Design a guide that holds a vertical bundle of cables beside a rack post. The bundle is about 25 mm thick; single cables, up to 8 mm, must go in and out sideways without unplugging.

It sits on the flat outer side of a 2 mm steel post. Datum is a 5 mm hole there, ringed by eight more 5 mm holes on a 15 mm radius, 45° apart. A screwdriver can reach the centre hole from inside the post. The guide must not turn under load, but the user should be able to reset it at another angle.

Allow for 50 N downward at the far end. It may stand out up to 120 mm. Indoors, with hands and cable jackets rubbing on it. Four a rack, so 8,000 a year.

Cables rub on it and 8,000 a year pays for a mould, so this is a one-piece loop in PA6-GF30. It reaches 69 from the post and has 57 × 32 inside, less 7 at the screw boss. A 9 gap in the far end lets an 8 cable through.

The walls are 4 thick and 8.5 high, with the height standing in the direction of the load. Jackets and hands would rub on sharp edges, so the upper and lower edges of loop and base, the gap's four upright ones and the boss's end have a radius of 1. That brings an arm's section modulus from 48 mm³ down to 45. If one arm takes all 50 N, its root sees 50 × 59 / 45 = 66 MPa, about 60% of what the damp material bears.

The base is 46 wide and 11 high. A 15 long boss takes a 4.2 tapping screw from inside the post. Prying over the base's lower edge, 50 × 69 / 5.5 gives about 630 N on the screw, hence the long thread. Two 4.4 pegs in opposite ring holes stop it turning.

The mould parts on the loop's middle plane with 1° draft. Pockets in the base keep its walls even, and a side core forms the seat, the pegs and the screw hole. That lets the seat be flat, without draft. With the draft it would bear on its middle line only, its upper and lower edges would stand 0.1 off the post, and the far end could rock 1.2 up or down.

The part in FreeCAD (millimetres):

```python
"""Cable hook. An open loop that reaches along -x; origin at the middle of its seat."""

import math

import FreeCAD as App
import Part
from FreeCAD import Vector

RING_R = 15
HOOK_REACH, HOOK_W, HOOK_H, HOOK_WALL, HOOK_R = 69, 40, 8.5, 4, 7
HOOK_GAP, HOOK_GAP_Y = 9, 4.5
HOOK_BASE, HOOK_DRAFT = (8, 46, 11), 1
HOOK_POCKET, POCKET_WEB = (3, 41), 2.5
BOSS_D, BOSS_L, PILOT_D, PEG_D, PEG_L = 8.6, 15, (3.4, 3.7), 4.4, 2.5
EDGE_R = 1  # where hands and cable jackets rub

X, Z = Vector(1, 0, 0), Vector(0, 0, 1)


def section(corners, inset, z):
    """Wire through square corners (x, y, radius), listed anticlockwise, moved inwards."""
    points = [Vector(x, y, z) for x, y, _ in corners]
    bends = []
    for i, (_, _, radius) in enumerate(corners):
        before = (points[i] - points[i - 1]).normalize()
        after = (points[(i + 1) % len(points)] - points[i]).normalize()
        corner = points[i] + (Z.cross(before) + Z.cross(after)) * inset
        r = radius - inset * before.cross(after).z if radius else 0
        middle = corner + (after - before) * (r * (1 - math.sqrt(0.5)))
        bends.append((r, corner - before * r, middle, corner + after * r))
    edges = []
    for i, (r, start, middle, end) in enumerate(bends):
        if r:
            edges.append(Part.Arc(start, middle, end).toShape())
        following = bends[(i + 1) % len(bends)][1]
        edges.append(Part.LineSegment(end, following).toShape())
    return Part.Wire(edges)


def drafted(corners, z, height):
    """Solid that starts at z and narrows over its height, which may be negative."""
    inset = abs(height) * math.tan(math.radians(HOOK_DRAFT))
    return Part.makeLoft(
        [section(corners, 0, z), section(corners, inset, z + height)], True, True
    )


def edges_at(shape, z):
    """Edges with their middle at height z."""
    return [e for e in shape.Edges if abs(e.CenterOfMass.z - z) < 0.01]


# outer and inner outline of the loop
x_out, y_out = -HOOK_REACH, HOOK_W / 2
x_in, y_in, r_in = x_out + HOOK_WALL, y_out - HOOK_WALL, HOOK_R - HOOK_WALL
x_seat = 1 - HOOK_BASE[0]
gap_low, gap_high = HOOK_GAP_Y - HOOK_GAP / 2, HOOK_GAP_Y + HOOK_GAP / 2

loop = drafted(
    [
        (-1, -y_out, 0),
        (-1, y_out, 0),
        (x_out, y_out, HOOK_R),
        (x_out, gap_high, 0),
        (x_in, gap_high, 0),
        (x_in, y_in, r_in),
        (x_seat, y_in, r_in),
        (x_seat, -y_in, r_in),
        (x_in, -y_in, r_in),
        (x_in, gap_low, 0),
        (x_out, gap_low, 0),
        (x_out, -y_out, HOOK_R),
    ],
    0,
    HOOK_H / 2,
)
# the upper ones, and the gap's upright ones
upper = [e for e in edges_at(loop, HOOK_H / 2) if e.CenterOfMass.x < -2]
upright = [
    e
    for e in loop.Edges
    if 0.01 < e.CenterOfMass.z < HOOK_H / 2 - 0.01
    and e.CenterOfMass.x < x_in + 1
    and gap_low - 1 < e.CenterOfMass.y < gap_high + 1
]
loop = loop.makeFillet(EDGE_R, upper + upright)

# drawn to both sides of the seat and cut off there, which leaves the seat flat, without draft
base_x, base_y = HOOK_BASE[0], HOOK_BASE[1] / 2
base = drafted(
    [
        (-base_x, -base_y, 2 * EDGE_R),
        (base_x, -base_y, 0),
        (base_x, base_y, 0),
        (-base_x, base_y, 2 * EDGE_R),
    ],
    0,
    HOOK_BASE[2] / 2,
)
base = base.makeFillet(EDGE_R, edges_at(base, HOOK_BASE[2] / 2))
base = base.cut(
    Part.makeBox(
        *[2 * size for size in HOOK_BASE], Vector(0, -HOOK_BASE[1], -HOOK_BASE[2])
    )
)

# one end of the pocket, drawn past the middle, and its mirror image
pocket_low = -(HOOK_BASE[0] + HOOK_POCKET[0]) / 2
pocket_high = pocket_low + HOOK_POCKET[0]
pocket_end = drafted(
    [
        (pocket_low, -HOOK_POCKET[1] / 2, 1),
        (pocket_high, -HOOK_POCKET[1] / 2, 1),
        (pocket_high, 2, 0),
        (pocket_low, 2, 0),
    ],
    HOOK_BASE[2] / 2,
    (POCKET_WEB - HOOK_BASE[2]) / 2,
)
pocket = pocket_end.fuse(pocket_end.mirror(Vector(), Vector(0, 1, 0))).removeSplitter()
pocket = pocket.makeFillet(0.7, edges_at(pocket, POCKET_WEB / 2))

# upper half, with the pocket's floor rounded, then mirrored
half = loop.fuse(base).removeSplitter().cut(pocket)
hook = half.fuse(half.mirror(Vector(), Z)).removeSplitter()

boss = Part.makeCylinder(BOSS_D / 2, BOSS_L - 1, Vector(-BOSS_L, 0, 0), X)
boss = boss.makeFillet(
    EDGE_R, [e for e in boss.Edges if e.CenterOfMass.x < 0.01 - BOSS_L]
)
pegs = [
    Part.makeCylinder(PEG_D / 2, PEG_L + 1, Vector(-1, y, 0), X)
    for y in (-RING_R, RING_R)
]
pilot = Part.makeCone(
    PILOT_D[0] / 2, PILOT_D[1] / 2, BOSS_L, Vector(-BOSS_L, 0, 0), X
)

result = hook.multiFuse([boss] + pegs).removeSplitter().cut(pilot)
Part.show(result)
```
